Brace the corner where a gantry's upright plate meets the horizontal plate on top of it. The gantry carries a plasma torch on a carriage, which starts and stops along the gantry's beam all day and so tries to fold this corner open and shut.

The datum is the inside corner, with x inward under the horizontal plate and z down the upright. Both plates are 15 thick. The upright has clearance holes for M6 at z = 30 and 60; the horizontal plate has countersunk ones at x = 30 and 60. All four lie in one plane. The horizontal plate ends at x = 105, and the upright runs on well below.

Another brace helps, but size this one for the whole 90 N m. It is in plain view, in metal dust. We build 200 machines a year with two each, so 400.

The corner wants a triangular web with a screwed edge on each plate. If the corner pivots at its inner edge, the screws at 30 and 60 share 90 N m in proportion to their distance, and the outer one pulls with 90 000 / 75 = 1.2 kN. An M6 thread 17 deep in 6061 holds that easily.

The thread sets the thickness: 12 mm leaves 3 mm of metal on either side of an M6. The web runs the full 105 under the horizontal plate and 90 down the upright, so both outer screws have material well beyond them. The tips are cut off 4 mm wide, as a sharp point would only bend or cut a hand.

It is milled from tooling plate, which keeps the two seats square to each other. The four edge holes are then tapped in a jig, and the part is anodised.

The part in FreeCAD (millimetres):

```python
"""Gusset. The inside corner is the origin; x runs inward under the horizontal plate, and y down the upright, which is the brief's z. The thickness lies half on either side of z = 0."""

import FreeCAD as App
import Part
from FreeCAD import Vector

NX = Vector(-1, 0, 0)
NY = Vector(0, -1, 0)
PITCH = {3: 0.5, 4: 0.7, 5: 0.8, 6: 1.0, 8: 1.25, 12: 1.75, 16: 2.0}
TAP_DRILL = {3: 2.5, 4: 3.3, 5: 4.2, 6: 5.0, 8: 6.8, 12: 10.2, 16: 14.0}
SADDLE_IN = 105
GUSSET_T, GUSSET_H, GUSSET_TIP, GUSSET_SCREWS = 12, 90, 4, (30, 60)


def drilled(shape, d, normal, points, depth):
    """Holes that start at the points of a face with that normal."""
    return shape.cut([Part.makeCylinder(d / 2, depth, p, normal * -1) for p in points])


def tapped(shape, m, normal, points, depth):
    shape = drilled(shape, m, normal, points, depth)
    return drilled(shape, TAP_DRILL[m], normal, points, depth + 2.5 * PITCH[m])


def make_gusset():
    outline = [(0, 0), (SADDLE_IN, 0), (SADDLE_IN, GUSSET_TIP), (GUSSET_TIP, GUSSET_H), (0, GUSSET_H), (0, 0)]
    profile = Part.makePolygon([Vector(x, y, -GUSSET_T / 2) for x, y in outline])
    web = Part.Face(profile).extrude(Vector(0, 0, GUSSET_T))
    web = tapped(web, 6, NY, [Vector(x, 0, 0) for x in GUSSET_SCREWS], 17)
    web = tapped(web, 6, NX, [Vector(0, y, 0) for y in GUSSET_SCREWS], 17)
    return web


result = make_gusset()
Part.show(result)
```
